The first joint of a welding robot's arm turns on this foot. The joint's reducer hangs above it with its output facing down.

Datum: the mounting plate's top, on the joint's axis; z up.
- Plate: four M10 screws from below and two 8 mm dowels, on a 196 mm circle, with the dowels 45° from the screws. Other screw heads begin at 240 mm diameter.
- Reducer output at z = 19: twelve M6 on a 122 mm circle, put in from below, one 6 mm pin on that circle, and a 60 mm pilot.
- The reducer is 170 mm across. Its lip seal runs in a bore of 176 mm.
- The turning column above is 184 mm across and starts at z = 83.
- A cable passes up the middle.
- Tilting moment 800 N m, torque 433 N m, both peak. IP54. 150 a year.

Every face here is round and must run true, so the base is turned from 6061-T6 in two chuckings and then drilled.

The load takes a short way. It enters a 12 mm web at z = 19 and goes outward into the foot. Under the web a recess 7 mm deep hides the M6 heads, which are 6 mm high, so the base sits flat on its plate. Left bare, that joint would let splashed water creep under the foot to the cable. For IP54 the foot therefore gets an unbroken 3 mm bead of flange sealant round the recess, on a 160 mm circle, before it is screwed down. The bead lies inside the screws and dowels, so none of their holes leads past it. It is laid afresh whenever the foot has been off its plate.

The foot is 228 mm in diameter, inside the plate's other screws, and leaves 11 mm of metal outside the M10 threads. The arm turns, so tilting can pull one of those alone, with 800 / 0.196 = 4.1 kN, which 11 mm of engaged thread in this alloy holds easily.

Above the web a skirt covers the reducer and gives the seal its bore. It carries no load, so 4 mm is enough, and its outside matches the column's 184 mm. It ends 0.5 mm under the column. A flared blend joins skirt and foot and leaves no ledge for dust.

CAD program (CadQuery, mm):

```python
"""Base, drawn upside down: z = 0 is the lower face of the column above it, and the mounting plate's top lies at z = 83."""

import math
import cadquery as cq

PITCH = {10: 1.5}
CLEAR = {6: 6.6}
LEAD_IN = 0.5  # chamfer on bores, spigots and shaft ends

FLANGE = 7  # motor housing's flange, between the link and the reducer
OUTPUT_PLATE = 4
SEAM = 0.5  # gap between two links
SEAL_ROOM = 6  # a skirt's bore over the housing's flange

# The shoulder's reducer
inner_circle, inner_count, screw = 122, 12, 6
height, flange, pilot = 53, 170, 60
web = 12  # thickness of the driven link's web
z_output = FLANGE + height + OUTPUT_PLATE
skirt = flange + SEAL_ROOM

BASE_HEIGHT, BASE_FOOT, BASE_CIRCLE = 83, 228, 196


def hole_shape(d, depth, core, end, proud=0.5):
    """Blind threads are drilled three pitches deeper, and blind holes end in the drill's point."""
    r = d / 2
    point = end - core * math.tan(math.radians(20))
    return (
        cq.Workplane("XZ")
        .polyline([(0, proud), (r, proud), (r, -depth), (core, -depth), (core, end), (0, point)])
        .close()
        .revolve(360, (0, 0), (0, 1))
        .val()
    )


def tap(d, depth):
    return hole_shape(d, depth, d / 2 - PITCH[d] / 2, -depth - 3 * PITCH[d])


def ream(d, depth):
    return hole_shape(d, depth, d / 2 - 0.1, -depth - 1)


column = 92
back = z_output + web

# The face at BASE_HEIGHT is fitted with a 3 mm bead of flange sealant, on a 160 mm circle round the recess
base = (
    cq.Workplane("XZ")
    .polyline([
        (skirt / 2, SEAM), (column, SEAM), (column, 45), (BASE_FOOT / 2, BASE_HEIGHT - 5), (BASE_FOOT / 2, BASE_HEIGHT),
        (72, BASE_HEIGHT), (72, back), (pilot / 2, back), (pilot / 2, z_output), (skirt / 2, z_output),
    ])
    .close()
    .revolve(360, (0, 0), (0, 1))
)

# Lead-ins on the skirt, the foot and the pilot bore
base = base.faces("<Z").edges().chamfer(LEAD_IN)
base = base.faces(">Z").edges(cq.selectors.RadiusNthSelector(-1)).chamfer(LEAD_IN)
base = base.edges(cq.selectors.RadiusNthSelector(0)).edges("<Z").chamfer(LEAD_IN)

# Column blends into the foot
base = base.edges(cq.selectors.NearestToPointSelector((0, 0, 45))).fillet(40)
base = base.edges(cq.selectors.NearestToPointSelector((0, 0, BASE_HEIGHT - 5))).fillet(4)

# Holes for the screws and the dowel that fix the base to the reducer's output
output_face = cq.Workplane("XY", origin=(0, 0, back))
base = (
    base.copyWorkplane(output_face)
    .polarArray(inner_circle / 2, 180 / inner_count, 360, inner_count)
    .hole(CLEAR[screw])
)
base = base.copyWorkplane(output_face).pushPoints([(-inner_circle / 2, 0)]).hole(screw)

# Threads and dowel holes in the mounting face
thread, dowel = tap(10, 13), ream(8, 12)
mounting_face = cq.Workplane("XY", origin=(0, 0, BASE_HEIGHT))
base_screws = mounting_face.polarArray(BASE_CIRCLE / 2, 45, 360, 4).eachpoint(lambda place: thread.moved(place))
base_dowels = mounting_face.polarArray(BASE_CIRCLE / 2, 0, 360, 2).eachpoint(lambda place: dowel.moved(place))

result = base.cut(base_screws).cut(base_dowels)
```
